Design the foot of a bench robot arm, which also houses its controller. Datum: centre of the underside, Z up, connectors toward +X.

- Below: a plate with M5 threads on a 96 mm circle at 45°, 135°, 225° and 315°, and 4 mm pins, 3.5 mm proud, on that circle at 90° and 255°.
- Above: a 70 mm drive, whose 71.6 mm collar stops on a shoulder at Z 133, with 16 countersunk radial M3 screws from 0° and a 4 mm radial pin at 11.25°, all at Z 130. It hangs to Z 59.8. A rubber ring, 82 mm across, 6 mm wide and 1 mm thick, lies flush over the screws. A 76 mm seal lies at Z 134.7 to 137.2. The next link is 82 mm across and starts at Z 137.8.
- Side: a 44 x 56 mm panel at X 51, centred at Z 39, with M2.5 screws at ±19 and ±25 mm. Sockets reach 20 mm in.
- From below: 72 mm circuit boards on an 88.4 x 2.5 mm cover, four M2.5 screws from 0° on an 81.2 mm circle.

Peaks are 120 N m, twisting and tipping. IP54. 1,500 a year.

The inside widens above the opening for the boards, so a sand core has to form it. I choose a gravity die casting in A356, brought to T6, then bored, drilled and painted. At this volume the die pays.

The shell is 82 mm across at the top and flares to 107 mm at the foot, with walls of about 5 mm. As a plain 82 x 5 mm tube it would see about 5.5 MPa at 120 N m, so it can spare the window in its side. Tipping toward the panel, the two far M5 screws share 120 / 0.085 m, about 0.7 kN each. They clamp a 7 mm foot, and their heads stand in 10 mm scallops outside the sealed room.

One plate pin fits a round hole. The other stands in a short slot pointing at the first, so the two never fight over spacing. The panel sits on a flat pad with a 38 x 44 mm window and a recess for a gasket. The pad's top slopes to both sides for draft. Underneath, a stepped recess takes the cover and its O-ring. The cover's four M2.5 holes run through into the room outside that O-ring, so their screws go in with threadlocker, which seals the threads.

The model, in CadQuery:

```python
"""Base.

LARGE is the drive, or module, that hangs in the base; its own z runs down from Z 148.5.
"""

import math
import cadquery as cq

SHOULDER_HEIGHT = 240.5
SHOULDER_REACH = 92
DOWEL_FIT = 0.02  # an ISO 2338 pin's hole is reamed so much smaller where it is pressed in, and so much larger where it slides
SEAM = 0.3  # each link stands back so far from the middle of a joint
LEAD_IN = 0.5
GLAND = 0.8
PITCH = {2.5: 0.45}
CLEAR = {3: 3.4, 5: 5.5}
SUNK_HEAD = {3: 5.5}  # ISO 14581
SUNK = 0.12  # a countersunk head lies so far under the face


class LARGE:
    r, count, screw = 35, 8, 3
    rim, row, back = 3.5, 18.5, 27
    shell, band = 41, 6
    seam = (rim + row) / 2
    collar = row - 3  # the shoulder on which the module stops in its link


SLOT_PLAY = 0.3
TORQUE_PIN = (4, 6)
LIP_SEAT = 3
LIP_DEPTH = 2.5
BAND_T = 1  # black rubber rings over the radial screws
FOOT_DOWEL, FOOT_DOWEL_ANGLES, FOOT_DOWEL_DEPTH = (4, 10), (90, 255), 4
FOOT_R, FOOT_H, FOOT_BOLTS, SCALLOP, BASE_WALL = 53.5, 7, 48, 10, 5
FLARE = ((FOOT_R, 3), (48, 24), (43.5, 50), (LARGE.shell, 86))
PORT_X, PORT_W, PORT_TOP = 51, 46, 69
PANEL_Z = 39
WINDOW_W, WINDOW_H, WINDOW_R, WINDOW_DEPTH = 38, 44, 4.5, 20
GASKET_W = 2
GASKET_SEAT = 1
PANEL_SCREWS = [(u, v) for u in (-19, 19) for v in (-25, 25)]
HATCH_R, BOTTOM_SEAL, BOTTOM_R, BOTTOM_T, BOTTOM_SCREWS = 37, 38.5, 44.4, 2.5, 40.6

J1_Z = SHOULDER_HEIGHT - SHOULDER_REACH
ROW_Z = J1_Z - LARGE.row
MOUTH_Z = J1_Z - LARGE.seam - SEAM
FLARE_TANGENTS = [(math.cos(math.radians(106)), math.sin(math.radians(106))), (0, 1)]
DRILL_POINT = math.tan(math.radians(59))


def turned(points):
    """A round piece about the Z axis, from its half section (r, z)."""
    return cq.Workplane("XZ").polyline(points).close().revolve()


def foot_circles(d, z=0):
    """A circle around each of the four foot bolts."""
    return cq.Workplane("XY", origin=(0, 0, z)).polarArray(FOOT_BOLTS, 45, 360, 4).circle(d / 2)


def fixed_seat():
    """The bore that takes a module's fixed ring and its lip seal."""
    m, mouth = LARGE, LARGE.seam + SEAM
    points = [(0, mouth), (m.r + LIP_SEAT + LEAD_IN, mouth), (m.r + LIP_SEAT, mouth + LEAD_IN), (m.r + LIP_SEAT, mouth + LIP_DEPTH),
              (m.r + 1, mouth + LIP_DEPTH), (m.r + 1, m.collar), (m.r + 0.3, m.collar), (m.r, m.collar + 0.3), (m.r, m.back + 1), (0, m.back + 1)]
    return turned([(r, J1_Z - z) for r, z in points])


def base_cone():
    """The flared body, with the seam ring's groove and the lip beside it."""
    groove_r = LARGE.shell - BAND_T
    return (
        cq.Workplane("XZ")
        .lineTo(FOOT_R, 0)
        .lineTo(*FLARE[0])
        .spline(FLARE[1:], tangents=FLARE_TANGENTS, includeCurrent=True)
        .lineTo(LARGE.shell, ROW_Z - LARGE.band / 2)
        .lineTo(groove_r, ROW_Z - LARGE.band / 2)
        .lineTo(groove_r, ROW_Z + LARGE.band / 2)
        .lineTo(LARGE.shell, ROW_Z + LARGE.band / 2)
        .lineTo(LARGE.shell, MOUTH_Z)
        .lineTo(0, MOUTH_Z)
        .close()
        .revolve()
    )


def port_boss():
    """The flat pad for the panel; its top falls to both sides, for draft."""
    w = PORT_W / 2
    outline = (
        cq.Sketch()
        .polygon([(-w, 4), (0, 3.2), (w, 4), (w, PORT_TOP), (0, PORT_TOP + 0.8), (-w, PORT_TOP), (-w, 4)])
        .vertices("<X or >X")
        .fillet(3)
    )
    return cq.Workplane("YZ").placeSketch(outline).extrude(PORT_X)


def window(depth, grow=0):
    outline = cq.Sketch().rect(WINDOW_W + 2 * grow, WINDOW_H + 2 * grow).vertices().fillet(WINDOW_R + grow)
    return cq.Workplane("YZ", origin=(PORT_X, 0, PANEL_Z)).placeSketch(outline).extrude(-depth)


def base_room():
    flare = [(r - BASE_WALL, z) for r, z in FLARE]
    return (
        cq.Workplane("XZ")
        .moveTo(0, FOOT_H)
        .lineTo(flare[0][0] - 1.2, FOOT_H)
        .spline(flare[1:], tangents=FLARE_TANGENTS, includeCurrent=True)
        .lineTo(flare[-1][0], J1_Z - LARGE.back)
        .lineTo(0, J1_Z - LARGE.back)
        .close()
        .revolve()
        .cut(foot_circles(SCALLOP + 2 * BASE_WALL).extrude(FLARE[-1][1]))
    )


def foot_slot():
    """The first dowel locates the base; the second stands in this slot, which points at the first, and only clocks it."""
    d = FOOT_DOWEL[0] + DOWEL_FIT
    a = math.radians(FOOT_DOWEL_ANGLES[1])
    return (
        cq.Workplane("XY", origin=(FOOT_BOLTS * math.cos(a), FOOT_BOLTS * math.sin(a), 0))
        .slot2D(d + 2 * SLOT_PLAY, d, sum(FOOT_DOWEL_ANGLES) / 2 - 90)
        .extrude(FOOT_DOWEL_DEPTH)
    )


def row_holes():
    """Countersunk radial holes under a seam ring."""
    r, sink, depth = CLEAR[LARGE.screw] / 2, SUNK_HEAD[LARGE.screw] / 2 + SUNK, LARGE.shell - LARGE.r
    over = 0.1  # the countersink's cone runs on so far out of the groove's floor, clear of the groove's sides
    drill = (
        cq.Workplane("XY")
        .polyline([(over, 0), (over, sink + over), (r - sink, r), (-depth, r), (-depth, 0)])
        .close()
        .revolve(360, (0, 0, 0), (1, 0, 0))
        .val()
    )
    return (
        cq.Workplane("XY", origin=(0, 0, ROW_Z))
        .polarArray(LARGE.shell - BAND_T, 0, 360, 2 * LARGE.count)
        .eachpoint(lambda place: drill.moved(place), True)
    )


def torque_pin_hole():
    return (
        cq.Workplane("YZ", origin=(LARGE.r - BAND_T, 0, ROW_Z))
        .circle((TORQUE_PIN[0] - DOWEL_FIT) / 2)
        .extrude(LARGE.shell - LARGE.r + 0.2)
        .rotate((0, 0, 0), (0, 0, 1), 90 / LARGE.count)
    )


def dowel_hole():
    r, depth = (FOOT_DOWEL[0] + DOWEL_FIT) / 2, FOOT_DOWEL_DEPTH
    core, end = r - 0.1, depth + 0.6
    return turned([(0, -0.2), (r, -0.2), (r, depth), (core, depth), (core, end), (0, end + core / DRILL_POINT)]).translate((0, FOOT_BOLTS, 0))


def panel_holes():
    r, depth, pitch = 2.5 / 2, 5.5, PITCH[2.5]
    core, end = r - pitch / 2, depth + 2 * pitch
    drill = turned([(0, -0.2), (r, -0.2), (r, depth), (core, depth), (core, end), (0, end + core / DRILL_POINT)]).val()
    inward = cq.Plane(origin=(PORT_X, 0, PANEL_Z), xDir=(0, 1, 0), normal=(-1, 0, 0))
    return cq.Workplane(inward).pushPoints(PANEL_SCREWS).eachpoint(lambda place: drill.moved(place), True)


bottom = turned([(0, 0), (BOTTOM_R, 0), (BOTTOM_R, BOTTOM_T), (BOTTOM_SEAL, BOTTOM_T), (BOTTOM_SEAL, BOTTOM_T + GLAND), (HATCH_R, BOTTOM_T + GLAND),
                 (HATCH_R, FOOT_H + 1), (0, FOOT_H + 1)])
bottom_holes = (
    cq.Workplane("XY", origin=(0, 0, BOTTOM_T - 0.2))
    .polarArray(BOTTOM_SCREWS, 0, 360, 4)
    .circle(2.5 / 2)
    .extrude(FOOT_H - BOTTOM_T + 0.2)
)
beyond_panel = cq.Workplane("YZ", origin=(PORT_X, 0, 0)).rect(3 * FOOT_R, 3 * FOOT_R).extrude(10)

result = (
    base_cone()
    .union(port_boss())
    .cut(base_room())
    .cut(fixed_seat())
    .cut(bottom)
    .cut(beyond_panel)
    .cut(window(WINDOW_DEPTH))
    .cut(window(GASKET_SEAT, GASKET_W))
    .cut(foot_circles(SCALLOP, FOOT_H).extrude(PORT_TOP))
    .cut(foot_slot())
    .cut(row_holes())
    .cut(torque_pin_hole())
    .cut(foot_circles(CLEAR[5]).extrude(FOOT_H))
    .cut(dowel_hole())
    .cut(bottom_holes)
    .cut(panel_holes())
)
```
